Cooks with wet or greasy hands turn a range's gas valves a quarter turn with this knob, and must see its position at a glance. The valve stem is 8 mm thick with a flat 2.5 mm from its centre, and ends 20 mm in front of the panel; an M5 set screw is to bear on the flat, which faces down in the off position. The nearest stem is 79 mm away, and a ledge above overhangs the panel by 64 mm, so the knob should stay behind its edge. The stem reaches about 80 °C; with four on each of 2,000 ranges, 8,000 are needed a year.

At 8,000 a year a compression mould pays, and phenolic suits the place: it does not soften at 80 °C and stays cooler to the touch than metal.

A raised grip, 64 mm long at its base and narrowing upwards, gives the fingers a lever and shows the valve's position by its direction. A notch in the skirt's rim marks the exact point. The skirt is 68 mm across, which leaves 11 mm between the two closest knobs. The knob is 40 mm high and starts 2 mm off the panel, so it ends 22 mm behind the ledge's edge.

The hub is 26 mm across, with a D-shaped bore 18 mm deep and slightly tapered for the mould. The set screw sits 4.5 mm from the hub's end, behind the skirt: it is out of sight, but a key reaches it from below. The skirt is cored from behind, with a rim 3 mm thick, so that no thick ring of material has to cure. Only the set screw's hole is drilled and tapped afterwards.

The part in CadQuery (millimetres):

```python
"""Knob. z points at the cook, from the hub's end, 2 mm in front of the panel; y points up in the off position."""

import math

import cadquery as cq

KNOB_R = 34
SKIRT_Z, HUB_R, STEM_D, STEM_FLAT, STEM_IN, SET_Z = 8, 13, 8, 2.5, 18, 4.5


def turned(profile):
    """Revolves an outline of (radius, z) about z."""
    return cq.Workplane("XZ").polyline(profile).close().revolve(360, (0, 0), (0, 1))


def knob_form():
    skirt = (
        cq.Workplane("XZ")
        .moveTo(0, 19)
        .lineTo(0, SKIRT_Z)
        .lineTo(KNOB_R, SKIRT_Z)
        .lineTo(KNOB_R - 0.5, 13)
        .radiusArc((0, 19), -100)
        .close()
        .revolve(360, (0, 0), (0, 1))
    )
    sections = [
        cq.Wire.makeEllipse(across, along, cq.Vector(0, 0, z), cq.Vector(0, 0, 1), cq.Vector(1, 0, 0))
        for z, across, along in ((11, 10, 32), (22, 8, 29), (32, 6.5, 22), (38, 5, 13), (40, 3, 6))
    ]
    grip = cq.Workplane(obj=cq.Solid.makeLoft(sections))
    notch = (
        cq.Workplane("XY", origin=(0, 0, 12))
        .polyline([(-2.5, KNOB_R + 1), (0, KNOB_R - 2), (2.5, KNOB_R + 1)])
        .close()
        .extrude(4)
    )
    return skirt.union(grip).cut(notch)  # pointer notch


def hollow_with_hub(form, hollow, drilled):
    """Cores a knob from behind, and gives it a hub for the 8 mm D stem of a gas valve."""
    hub = turned([(0, 0), (HUB_R - 0.4, 0), (HUB_R, SKIRT_Z + 1), (0, SKIRT_Z + 1)])
    bore_r, flat_y = STEM_D / 2 + 0.23, -STEM_FLAT - 0.23
    flat_x = math.sqrt(bore_r**2 - flat_y**2)
    bore = (
        cq.Workplane("XY")
        .moveTo(-flat_x, flat_y)
        .lineTo(flat_x, flat_y)
        .threePointArc((0, bore_r), (-flat_x, flat_y))
        .close()
        .extrude(STEM_IN, taper=0.6)
    )
    body = form.cut(turned(hollow)).union(hub).cut(bore)
    if drilled:
        body = body.cut(cq.Workplane("XZ").center(0, SET_Z).circle(5 / 2).extrude(HUB_R))  # M5
    return body


drilled = True

knob = hollow_with_hub(
    knob_form(),
    [(HUB_R, SKIRT_Z), (KNOB_R - 3, SKIRT_Z), (KNOB_R - 4, 10.5), (HUB_R + 0.4, 14.5)],
    drilled,
)

result = knob
```
